Six turns of a child's fingers must be stored here and given back to a walking toy, with at least 3.6 N mm left at the end of the sixth turn. The spring lies in a cup 14.2 mm inside, between floors 3.7 mm apart, round an arbor of 5.6 mm. The arbor has an undercut nose of radius 0.41, centred 2.37 mm from the axis and rounded through 120°; the cup's wall has eight notches, each 0.6 mm deep with a slightly undercut catch. Seen from the cup's open side the arbor winds counterclockwise. If the child goes on winding, the outer end must leave its notch and drop into the next before 20 N mm, without damage. The room is dry and the coils are greased. Yearly need: 200,000.

Tempered spring steel strip, formed and coiled by machine, fills this room best. At 3.5 mm wide it leaves 0.1 mm at each floor.

With 0.1 mm thickness and 1,400 MPa when tight, the torque is 1,400 × 3.5 × 0.1²/6 = 8.2 N mm. A length of about 545 mm loses 0.7 N mm a turn, so 4.0 N mm remain after six. The strip fills 54.5 of the 134 mm² between arbor and wall, which leaves room for about 7.7 turns from run down to tight.

The inner end is bent 120° at 0.5 mm radius to lie under the nose, and the first coil grips the arbor to hold it there. The outer end is bent only 70°, with 0.2 mm of straight: enough to stand in a notch, yet able to be drawn out once the coils are tight. I estimate that slip at 9 to 15 N mm, depending on friction; it has to be tried.

The model, in OpenSCAD:

```openscad
// Mainspring. Its first coil grips the arbor and holds the hook in its seat. Run down, and when it is put in, its coils rest against the cup's wall.
//
// The tail stands in a notch of the cup. Once the coils are tight it is drawn out and drops into the next one,
// at an estimated 9 to 15 N mm for a friction of 0.15 to 0.5, so that the spring isn't overwound; this has to be tried.
// It is drawn half wound, as in walking, with its coils evenly spread

$fn = 180;

pawl_hub_d = 5.6;
spring_t = 0.1;
spring_w = 3.5;
spring_bend = 0.5;
spring_gap = 0.02;
// the strip's inner and outer end
hook_angle = 120;
hook_l = 0.2;
tail_angle = 70;
tail_l = 0.2;
spring_turns = 17.5;  // as it lies half wound
chamber_d = 14.2;

function polar(r, angle, about = [0, 0]) = about + r * [cos(angle), sin(angle)];

// The points of an arc after its first.
function arc(r, from, to, about) =
    let (n = ceil($fn * abs(to - from) / 360))
    [for (i = [1:n]) polar(r, from + (to - from) * i / n, about)];

coil_r = pawl_hub_d / 2 + spring_gap + spring_t / 2;
hook_centre = [coil_r - spring_bend, 0];

halves = round(2 * spring_turns);
last = (chamber_d - spring_t) / 2 - 2 * spring_gap;

// The radius of each half turn, from the arbor out to the cup's wall.
function coil_end(k) = k < 2 ? coil_r : coil_r + (last - coil_r) * k / halves;
function half_r(k) = (coil_end(k) + coil_end(k + 1)) / 2;

// The centre of each half turn, so that it runs on smoothly from the one before.
function half_x(k) =
    k == 0 ? coil_r - half_r(0)
           : half_x(k - 1) + (k % 2 == 0 ? 1 : -1) * (half_r(k - 1) - half_r(k));

tail_centre = [half_x(halves - 1) - half_r(halves - 1) - spring_bend, 0];

// The inner end of the strip, or of a line so far outside it.
function hook_tip(side = 0) =
    polar(hook_l, hook_angle + 90, polar(spring_bend + side, hook_angle, hook_centre));

function tail_tip(side = 0) =
    polar(tail_l, tail_angle + 90, polar(spring_bend - side, tail_angle, tail_centre));

// One face of the strip, from the hook to the tail.
function strip_line(side) = [
    hook_tip(side),
    polar(spring_bend + side, hook_angle, hook_centre),
    each arc(spring_bend + side, hook_angle, 0, hook_centre),
    for (k = [0:halves - 1])
        each arc(half_r(k) + side, -180 * k, -180 * (k + 1), [half_x(k), 0]),
    each arc(spring_bend - side, 0, tail_angle, tail_centre),
    tail_tip(side)
];

function reversed(points) = [for (i = [len(points) - 1:-1:0]) points[i]];

module spring() {
    linear_extrude(spring_w)
        polygon(concat(strip_line(spring_t / 2), reversed(strip_line(-spring_t / 2))));
}

spring();
```
